A 7U unit, 310.3 mm high and 433 mm wide, rests on cabinet rails and needs a bracket at each side to hold it in a 19-inch rack, 2,000 a year for indoor use. With the body's side face, front face and mid-height as datum, the side has M4 screw positions 11 mm back at ±25, ±66 and ±126 mm, and the rack's M6 holes lie 16.05 mm outward at 0 and ±104.8 mm. The bracket may reach 25 mm outward in front of the rack, but behind the front face only 8.5 mm is free beside the body, screw heads included; someone may pull the unit's handles before undoing the rack screws, which puts 200 N on each side. The unit runs on 400 V and the bracket can be touched, so its M4 screws must also earth it to the body.

One part should serve both sides, so every hole and slot is symmetrical about mid-height: turned over, the right ear is the left one.

It is an angle of 2 mm galvanised steel, laser cut, bent once and powder coated. The coat is masked under the heads of the M4 screws, which earth the ear through the bare zinc. The flange on the body is 18 mm deep and takes six M4 screws. With 3.1 mm heads it stands 2 + 3.1 = 5.1 mm out, inside the 8.5 mm that is free. The front leg reaches 24.8 mm outward, which brings the unit to the 482.6 mm of a 19-inch panel.

Three open slots, 8 mm wide and 14 mm deep, take the rack screws. They leave an M6 screw 1 mm of play up and down, and some sideways for the scatter of the rack's columns.

A 200 N pull acts 14 mm outside the flange. If one rack screw takes it all and 50 mm of the sheet's height bears it, the stress is 200 × 14 / (50 × 2² / 6) = 84 MPa, still below the steel's yield point.

The part in FreeCAD (millimetres):

```python
"""Rack ear. The right ear; turned over, it is the left one."""

import math

import FreeCAD as App
import Part
from FreeCAD import Vector

CLEAR = {2.5: 2.9, 3: 3.4, 4: 4.5, 5: 5.5, 6: 6.6, 8: 8.4, 10: 11, 12: 13.5}
T = 1.5  # sheet of the unit's case; the ear's own is EAR_T
RACK_W, HEIGHT = 482.6, 310.3  # IEC 60297 panel, 7U
WIDTH = 433
HALF = WIDTH / 2
ROOF = HEIGHT - T  # height of the ear
FLANGE = 18
EAR_T = 2  # sheet of the ear; its cut edges are brushed, and drawn square
EAR_CORNER = 1.5
EAR_SLOT_L, EAR_SLOT_W, EAR_SLOT_PITCH = 14, 8, 104.8  # open slots for M6 on the holes of IEC 60297, in columns 465.1 apart
EAR_SCREW_Y, EAR_SCREW_Z = 11, (-126, -66, -25, 25, 66, 126)  # from the ear's middle


def folded_ear(width, flange, thick, radius, height):
    """An angle of folded sheet, with its outer faces on x = 0 and y = 0, centred on z = 0."""
    z = -height / 2
    c = thick + radius  # centre of the bend, in x and y
    outer = c - c * math.sqrt(0.5)
    inner = c - radius * math.sqrt(0.5)
    section = Part.Wire([
        Part.LineSegment(Vector(0, flange, z), Vector(0, c, z)).toShape(),
        Part.Arc(Vector(0, c, z), Vector(outer, outer, z), Vector(c, 0, z)).toShape(),
        Part.LineSegment(Vector(c, 0, z), Vector(width, 0, z)).toShape(),
        Part.LineSegment(Vector(width, 0, z), Vector(width, thick, z)).toShape(),
        Part.LineSegment(Vector(width, thick, z), Vector(c, thick, z)).toShape(),
        Part.Arc(Vector(c, thick, z), Vector(inner, inner, z), Vector(thick, c, z)).toShape(),
        Part.LineSegment(Vector(thick, c, z), Vector(thick, flange, z)).toShape(),
        Part.LineSegment(Vector(thick, flange, z), Vector(0, flange, z)).toShape(),
    ])
    return Part.Face(section).extrude(Vector(0, 0, height))


def open_slot(edge, z):
    """Cutter for a slot that is open at x = edge."""
    r = EAR_SLOT_W / 2
    left = edge - EAR_SLOT_L
    right = edge + EAR_SLOT_L
    outline = Part.Wire([
        Part.Arc(Vector(left + r, 0, z + r), Vector(left, 0, z), Vector(left + r, 0, z - r)).toShape(),
        Part.LineSegment(Vector(left + r, 0, z - r), Vector(right, 0, z - r)).toShape(),
        Part.LineSegment(Vector(right, 0, z - r), Vector(right, 0, z + r)).toShape(),
        Part.LineSegment(Vector(right, 0, z + r), Vector(left + r, 0, z + r)).toShape(),
    ])
    return Part.Face(outline).extrude(Vector(0, EAR_T, 0))


wide = RACK_W / 2 - HALF
ear = folded_ear(wide, FLANGE, EAR_T, EAR_T, ROOF)
corners = [
    e for e in ear.Edges
    if abs(e.Length - EAR_T) < 1e-5
    and (abs(e.CenterOfMass.x - wide) < 1e-5 or abs(e.CenterOfMass.y - FLANGE) < 1e-5)
]
ear = ear.makeFillet(EAR_CORNER, corners)

for z in (-EAR_SLOT_PITCH, 0, EAR_SLOT_PITCH):
    ear = ear.cut(open_slot(wide, z))
for z in EAR_SCREW_Z:
    ear = ear.cut(Part.makeCylinder(CLEAR[4] / 2, EAR_T, Vector(0, EAR_SCREW_Y, z), Vector(1, 0, 0)))

result = ear
Part.show(result)
```
